Two motors in each robot arm need the same pinion on a 32 mm shaft that stands 58 mm out of the motor. The shaft's key, 10 × 8 × 45 with rounded ends, starts 4 mm from the tip and stands 3 mm proud. Measured from the tip toward the motor, one pinion drives a 96-tooth wheel that lies at 1 to 29 mm, at 150 mm centres. The other runs inside a 48-tooth internal wheel that ends at 29 mm, at 30 mm centres, with a floor 1 mm beyond the tip. Both wheels have module 2.5 and 20° teeth. Torque peaks at 162 N m and reverses. The pinion is fitted on the bench and enters the arm with its motor through a 76 mm hole. It runs in oil; 2,000 are needed a year.

Both centre distances give 24 teeth. The tip circle is 65 mm, which passes the 76 mm hole.

The tooth force is 162 / 0.030 = 5.4 kN. On 29 mm of contact that is 5,400 / (29 × 2.5) = 74 MPa nominal, and roughly four times as much at the root, so I use 16MnCr5, hobbed and case-hardened. The teeth are 30 mm wide and cover both wheels.

The key decides the length. On the toothed part alone only 21 mm of its straight flank would bear, at 161 MPa. A 16 mm hub toward the motor brings all 35 mm into use: 2 × 162,000 / (32 × 3 × 35) = 96 MPa.

The bore is 32.04 mm, so the pinion slides on by hand and no press force reaches the motor's bearings. An M6 set screw in the 48 mm hub keeps it in place; spur teeth give no thrust. Above the keyway 7.6 mm of metal is left under the teeth.

CAD program (CadQuery, mm):

```python
"""A1 pinion."""

import math
import cadquery as cq

LEAD = 0.8      # chamfer at the mouth of a seat
KEYED = 0.04    # play of a hub on a motor's shaft


def polar(r, angle):
    return r * math.cos(math.radians(angle)), r * math.sin(math.radians(angle))


def ring_of(r, angles):
    return [polar(r, a) for a in angles]


def evenly(count, first=0):
    return [first + 360 * k / count for k in range(count)]


BACKLASH = 0.15  # on each wheel


def flank(module, teeth, radius, backlash=BACKLASH):
    """Half the angle that a 20 degree involute tooth takes at radius."""
    pitch, pressure = module * teeth / 2, math.radians(20)
    involute = lambda a: math.tan(a) - a
    at = math.acos(min(1, pitch * math.cos(pressure) / radius))
    return math.degrees((math.pi * module / 2 - backlash) / (2 * pitch) + involute(pressure) - involute(at))


def toothed(module, teeth):
    """The outline of a spur gear; a tooth stands on +X."""
    pitch = module * teeth / 2
    root, tip = pitch - 1.25 * module, pitch + module
    foot = max(root, pitch * math.cos(math.radians(20)))
    side = [(r, flank(module, teeth, r)) for r in (foot + (tip - foot) * k / 4 for k in range(5))]
    low, high = side[0][1], side[-1][1]
    outline = cq.Workplane("XY").moveTo(*polar(root, -low))
    for at in evenly(teeth):
        if foot > root:
            outline = outline.lineTo(*polar(foot, at - low))
        outline = (
            outline
            .spline([polar(r, at - a) for r, a in side])
            .threePointArc(*ring_of(tip, (at, at + high)))
            .spline([polar(r, at + a) for r, a in reversed(side)])
        )
        if foot > root:
            outline = outline.lineTo(*polar(root, at + low))
        outline = outline.lineTo(*polar(root, at + 360 / teeth - low))
    return outline.close()


A1_GEAR_WIDE = 28
PINION_MODULE = 2.5
A1_TEETH = (96, 24)
SET_SCREW = (6, 8)

# A parallel key to DIN 6885 A, on the +X side of a shaft along Z
SHAFT = 32
KEY_WIDTH = 10
KEY_HEIGHT = 8
KEY_SUNK = 5

width = A1_GEAR_WIDE + 2
hub = 16
length = width + hub
hub_d = SHAFT + 2 * SET_SCREW[1]
bore = SHAFT + KEYED
key_top = SHAFT / 2 - KEY_SUNK + KEY_HEIGHT + 0.3

gear = toothed(PINION_MODULE, A1_TEETH[1]).extrude(width)
gear = gear.union(cq.Workplane("XY", origin=(0, 0, width)).circle(hub_d / 2).extrude(hub))

set_screw = (
    cq.Workplane("XZ", origin=(0, hub_d / 2, width + hub / 2))
    .circle(SET_SCREW[0] / 2)
    .extrude(SET_SCREW[1] + 1)
)

# the corners at both ends of the bore are broken
hole = (
    cq.Workplane("XZ")
    .polyline([
        (0, 0),
        (bore / 2 + LEAD, 0),
        (bore / 2, LEAD),
        (bore / 2, length - LEAD),
        (bore / 2 + LEAD, length),
        (0, length),
    ])
    .close()
    .revolve(360, (0, 0), (0, 1))
)

keyway = cq.Workplane("XY").box(key_top, KEY_WIDTH, length, centered=(False, True, False))

result = gear.cut(set_screw).cut(hole).cut(keyway)
```
